Under one end of a robot vehicle, two contacts meet a charging dock, and this is the contact. Its datum is the middle of an insulating block's flat underside, 27 mm above the floor. The block is 110 mm long in the driving direction, and has two M5 threads 76 mm apart on the contact's centre line, with a passage for the lead between them. The dock's sprung finger works 5 mm below the datum. It arrives from the vehicle's end, 95 mm away, where a skirt's lower edge lies 6 mm above the datum, and must slide on without catching. The block bears both contacts, their centres 64 mm apart and 32 mm to either side of the datum, and at least 20 mm of air must stay between them. Each carries up to 30 A through an M5 stud terminal on its upper side. It rubs at every docking, in dry air. Annual quantity: 300.

The finger comes from under the skirt and has to be led down by 11 mm. The plate therefore starts with a ramp about 32 mm long at 24 degrees, whose tip is 8 mm above the datum and 2 mm above the skirt's edge. At 18 degrees and the same length, the tip is only 4.9 mm above the datum. That is 1.1 mm too low: a finger that just clears the skirt's edge strikes the plate's end instead of riding down onto the flat.

Copper 5 mm thick puts the contact face at the right height. It also takes countersunk M5 heads below the rubbing face, and six turns of thread for the stud in the middle. A width of 40 mm gives the finger room sideways and leaves 24 mm of air between the plates. The section of 200 mm² carries 30 A at 0.15 A/mm², so heat does not decide the size.

The blank is laser-cut, bent once with a 10 mm radius on the rubbing face, drilled, countersunk and tapped. Tumbling removes burrs that would scrape the finger, and nickel plating keeps the surface from tarnishing.

The part in build123d (millimetres):

```python
"""Charging plate. x along the vehicle, y up. The origin is the middle of the rubbing face, 5 mm below the datum and 32 mm to its side. The dock's contact passes under the skirt and rides down the ramp."""

from dataclasses import dataclass
from math import cos, radians, sin
from types import SimpleNamespace as Sizes
from build123d import *

PITCH = {3: 0.5, 4: 0.7, 5: 0.8, 6: 1, 8: 1.25, 10: 1.5, 16: 2}
CLEAR = {3: 3.4, 4: 4.5, 5: 5.5, 6: 6.6, 8: 9, 10: 11}
CHARGER = Sizes(x=-385, length=110, width=150, height=36, plate=(110, 40, 5), ramp=(32, 24), plate_y=32, screws=(42, 65), plate_screws=38, stud=20)  # ramp: its length and angle
Y = Vector(0, 1, 0)
Z = Vector(0, 0, 1)
DOWN = (Align.CENTER, Align.CENTER, Align.MAX)
CUT = Mode.SUBTRACT


@dataclass
class Holes:
    """Like holes. Each place lies in the face, with z out of it. kind: plain, tap or ream; bore: a counterbore's diameter and depth; sink: a countersink's diameter."""

    places: list
    d: float
    depth: float
    kind: str = "plain"
    blind: bool = False
    bore: tuple = None
    sink: float = 0

    @property
    def drill(self):
        return round(self.d - PITCH[self.d], 1) if self.kind == "tap" else self.d - 0.2 if self.kind == "ream" else self.d

    @property
    def drill_depth(self):
        return self.depth + (3 * PITCH[self.d] if self.kind == "tap" else min(1, self.d / 6) if self.kind == "ream" else 0) * self.blind


def drill(*patterns):
    for h in patterns:
        with Locations(*h.places):
            Cylinder(h.d / 2, h.depth, align=DOWN, mode=CUT)
            if h.drill_depth > h.depth:
                Cylinder(h.drill / 2, h.drill_depth, align=DOWN, mode=CUT)
            if h.bore:
                Cylinder(h.bore[0] / 2, h.bore[1], align=DOWN, mode=CUT)
            if h.sink:
                Cone(h.d / 2, h.sink / 2, (h.sink - h.d) / 2, align=DOWN, mode=CUT)


def polar(r, angle, z=0):
    return Vector(r * cos(radians(angle)), r * sin(radians(angle)), z)


def spots(points, out=Z):
    return [Plane(p, z_dir=out).location for p in points]


def both(a):
    return (-a, a)


def grid(xs, ys, zs, out=Z):
    return spots([(x, y, z) for x in xs for y in ys for z in zs], out)


def outline(corners, plane=Plane.XY, inset=0):
    """A closed sketch through corners (u, v) or (u, v, size): a positive size rounds the corner, a negative one chamfers it."""
    with BuildSketch() as sketch:
        points = [c[:2] for c in corners]
        area = sum(a[0] * b[1] - b[0] * a[1] for a, b in zip(points, points[1:] + points[:1]))
        Polygon(*(points if area > 0 else points[::-1]), align=None)
        for u, v, size in (c for c in corners if len(c) > 2 and c[2]):
            corner = sketch.vertices().sort_by_distance((u, v, 0))[0]
            fillet(corner, size) if size > 0 else chamfer(corner, -size)
        if inset:
            offset(amount=-inset, kind=Kind.INTERSECTION)
    return plane.location * sketch.sketch


def folded(path, t):
    """Section of a bent strip. The path (x, y, radius) is one face; the metal lies to its left."""
    ways = [(Vector(*b[:2]) - Vector(*a[:2])).normalized() for a, b in zip(path, path[1:])]
    other = []
    for (x, y, r), a, b in zip(path, ways[:1] + ways, ways + ways[-1:]):
        p = Vector(x, y) + Z.cross(a + b) * (t / (1 + a.dot(b)))
        other.append((p.X, p.Y, r and r - t * (1 if a.cross(b).Z > 0 else -1)))
    return outline(path + other[::-1])


def plate(sketch, z0, z1):
    return extrude(Pos(0, 0, z0) * sketch, z1 - z0, dir=Z)


def charging_plate_holes():
    t = CHARGER.plate[2]
    return [Holes(grid(both(CHARGER.plate_screws), [0], [0], -Y), CLEAR[5], t, sink=11.6), Holes(spots([(0, 0, 0)], -Y), 5, t, "tap")]


PLATE_HALF, RAMP = CHARGER.plate[0] / 2, polar(*CHARGER.ramp)
PLATE_PATH = [(-PLATE_HALF - 2 - RAMP.X, RAMP.Y, 0), (-PLATE_HALF - 2, 0, 10), (PLATE_HALF, 0, 0)]

_, width, t = CHARGER.plate
with BuildPart() as piece:
    plate(folded(PLATE_PATH, t), -width / 2, width / 2)
    drill(*charging_plate_holes())

result = piece.part
```
